Design the pin that anchors the tilt cylinder of a glass lifter's head.

Two steel lugs, each 12 mm thick, stand 70 mm apart with 25 mm bores. Between them sits the cylinder's eye, 69 mm wide. It turns on two dry bushes of 25 mm bore and 20 mm length, one at each end of the eye. The cylinder pushes with 56 kN in work and 75 kN when its relief valve opens, and swings slowly as the head tilts.

The pin must not turn in the lugs. Each lug has an M6 thread from its edge, in the middle of its thickness, aimed at the pin's axis. The pin must stay in place by itself and come out for service. Rain reaches it. 40 a year.

At 75 kN each lug takes 37.4 kN. From the lug's middle to the bush's middle is 16.5 mm, so the pin bends with 617 N m. On a 25 mm diameter that is about 400 MPa, too much for plain structural steel, hence 42CrMo4.

It is turned from bright bar, ground to 24.95 mm and hard chromed, which gives the dry bushes a smooth surface that doesn't rust. The length is 94.4 mm, 0.4 more than over the lugs, so washers screwed to its ends don't pinch them. Each end has an M8 thread, 17 mm deep, for such a washer.

Two dimples, 6.5 mm wide and 3 mm deep, lie 41 mm either side of the middle, under the lugs' set screws. They stop the pin turning, so that only the bushed eye moves. Both ends are chamfered 1 mm for entry.

The model, in build123d:

```python
"""Clevis pin."""

import math
from build123d import *

G18, G14, UNF34 = 9.73, 13.16, 19.05  # threads G1/8, G1/4 and 3/4-16 UNF
PITCH = {3: 0.5, 4: 0.7, 5: 0.8, 6: 1, 8: 1.25, 10: 1.5, 12: 1.75, 16: 1.5, 20: 1.5, 22: 1.5, 24: 2, 50: 1.5, G18: 0.907, G14: 1.337, UNF34: 1.588}
PIN_THREAD = 17
PIN_PLAY = 0.05  # off each pin's diameter
PIN_FLOAT = 0.4  # a pin is this much longer than what it joins
DIMPLE = (6.5, 3)
RIB_T = 12
LIFT_PIN_D = 25
SLIDE_W = 70
CLEVIS_T = 12
CUT = Mode.SUBTRACT


def tan(angle):
    return math.tan(math.radians(angle))


def aimed(point, z, x=None):
    return Plane(point, x_dir=x, z_dir=z).location


def core(thread):
    """The tapping drill."""
    return round(thread - PITCH[thread], 1)


def drilled(d, depth):
    """A drilled hole, down from z = 0, with its point."""
    point = Solid.make_cone(d / 2, 0, d / 2 / tan(70), Plane((0, 0, -depth), z_dir=(0, 0, -1)))
    return Solid.make_cylinder(d / 2, depth, Plane((0, 0, 0), z_dir=(0, 0, -1))) + point


def tapped(d, depth):
    """A blind thread, down from z = 0, drilled three pitches deeper."""
    return Solid.make_cylinder(d / 2, depth, Plane((0, 0, 0), z_dir=(0, 0, -1))) + drilled(core(d), depth + math.ceil(3 * PITCH[d]))


def lead_in(part, d):
    """The mouths of the bores, or the ends of the shafts, of that diameter."""
    return [e for e in part.edges().filter_by(GeomType.CIRCLE) if abs(e.radius - d / 2) < 0.001]


CLEVIS_SPAN = SLIDE_W + 2 * CLEVIS_T


def pin(d, span):
    half = (span + PIN_FLOAT) / 2
    with BuildPart() as shaft:
        Cylinder((d - PIN_PLAY) / 2, 2 * half)
        chamfer(lead_in(shaft.part, d - PIN_PLAY), 1)
        with Locations(Pos(0, 0, half), Pos(0, 0, -half) * Rot(180, 0, 0)):
            add(tapped(8, PIN_THREAD), mode=CUT)
    return shaft.part


def dimples(span):
    """In the middle of each lug, with z outward."""
    return [aimed(((LIFT_PIN_D - PIN_PLAY) / 2, 0, side * (span - RIB_T) / 2), (1, 0, 0)) for side in (1, -1)]


span = CLEVIS_SPAN

with BuildPart() as shaft:
    add(pin(LIFT_PIN_D, span))
    with Locations(*dimples(span)):
        add(drilled(*DIMPLE), mode=CUT)

result = shaft.part
```
